- Clamps at two kinds of place on each drone rotor, always under an M5 button screw with a 9.5 mm head.
- Use 1, under the motor: it holds a 12 mm shaft in its lower ball bearing. The shaft ends 0.6 inside the bearing. The inner ring reaches 17.1 mm diameter and the fixed outer ring starts at 17.7. The part turns in a cup of about 19 mm bore. Lift is 110 N; the screw is tightened to 2.5 N m.
- Use 2, twice per rotor: it caps a blade's 8 mm pivot pin, and presses on a wave spring of 15 mm diameter with about 100 N.
- Rain and spray chemicals.
- 60,000 a year, both uses together.

One disc can serve both places if its diameter lies between 15 mm, to cover the spring, and 17.7 mm, to stay off the bearing's fixed ring. 16 mm does so, and also clears the cup. The hole is 5.3 mm for the M5 screw.

The screw's 2.5 N m gives roughly 2.5 / (0.2 x 0.005) = 2,500 N, far above the lift. The disc bridges from the screw's head to the inner ring, over the gap at the shaft's end. At 2 mm thick, the shear round the 12 mm bore is 2,500 / (π x 12 x 2) = 33 MPa. Bending between head and ring is higher, so a tightening test has to show that the disc stays flat.

At 60,000 a year it is stamped from 304 sheet, then tumbled to take off the burr, which would otherwise tilt it on the bearing. Stainless needs no coating that could wear under the spring.

The model, in CadQuery:

```python
"""Shaft retainer."""

import cadquery as cq

RETAINER_T = 2

RETAINER_D, RETAINER_HOLE = 16, 5.3

result = (
    cq.Workplane("XY")
    .circle(RETAINER_D / 2)
    .circle(RETAINER_HOLE / 2)
    .extrude(RETAINER_T)
)
```
